The chest frame of a brick-built toy robot needs a straight member that ties pins in a row: at 0, 16, 24 and 32 mm from the first in one place, and at 0, 8, 24 and 32 mm in another, with one shape for both. The pins come from either side and have a 4.8 mm shank, a 5.9 mm collar that sinks 0.7 mm into the face, and 5.3 mm lips that must spring open from 7.0 mm below that face; the members alongside are 7.8 mm thick and set at 8 mm centres. When a child lifts the robot by its back, 2.5 N acts across the member in the second place at 28 mm while the pins at 0 and 8 mm hold it. Those two pins sit in the first place's member, at its 24 and 32 mm, so the same 2.5 N bears on that one at 52 mm while its pins at 0 and 16 mm hold it. 300,000 are needed a year.

Together the two rows of pins use every 8 mm step from 0 to 32, so the member is a bar with five equal holes and can be turned either way round. It is moulded in ABS.

It is 7.8 mm thick, which leaves 0.2 mm to the next member. Each 4.9 mm hole has a 6.2 x 0.8 mm counterbore in both faces: one takes the collar, and the other gives the lips room from 7.0 mm on. A width of 7.4 mm leaves 1.25 mm of wall beside a hole and about 0.6 mm beside a counterbore.

Lifting gives 2.5 x 20 = 50 N mm at the second hole in the second place, over 46 mm³: 1.1 MPa. The first place is worse, with 2.5 x 36 = 90 N mm at the hole at 16 mm: 2.0 MPa, where ABS yields at about 40. The tool parts at mid thickness, with 0.6 degrees of draft each way, and cores the holes from both halves, so it needs no slides.

The part in CadQuery (millimetres):

```python
"""Beam 5."""

import cadquery as cq

PITCH = 8
DRAFT = 0.6
BEAM_W = 7.4
BEAM_T = 7.8
HOLE_D, CBORE_D, CBORE, LEAD_IN = 4.9, 6.2, 0.8, 0.15


def row(count, y=0):
    return [(PITCH * k, y) for k in range(count)]


def pin_holes(places, length=BEAM_T):
    """Pin holes, counterbored at both ends; each place is the middle of one."""
    r, wide, end = HOLE_D / 2, CBORE_D / 2, length / 2
    mouth = [
        (0, end),
        (wide, end),
        (wide - 0.02, end - CBORE),
        (r + LEAD_IN, end - CBORE),
        (r, end - CBORE - LEAD_IN),
    ]
    core = (
        cq.Workplane("XZ")
        .polyline(mouth + [(x, -z) for x, z in reversed(mouth)])
        .close()
        .revolve(360, (0, 0), (0, 1))
        .val()
    )
    return cq.Workplane("XY").pushPoints(places).eachpoint(lambda place: core.moved(place))


def slab(length, thick=BEAM_T):
    """A plan, drafted both ways from its middle."""
    return (
        cq.Workplane("XY")
        .center(length / 2, 0)
        .slot2D(length + BEAM_W, BEAM_W)
        .extrude(thick / 2, both=True, taper=DRAFT)
    )


count = 5

result = slab(PITCH * (count - 1)).cut(pin_holes(row(count)))
```
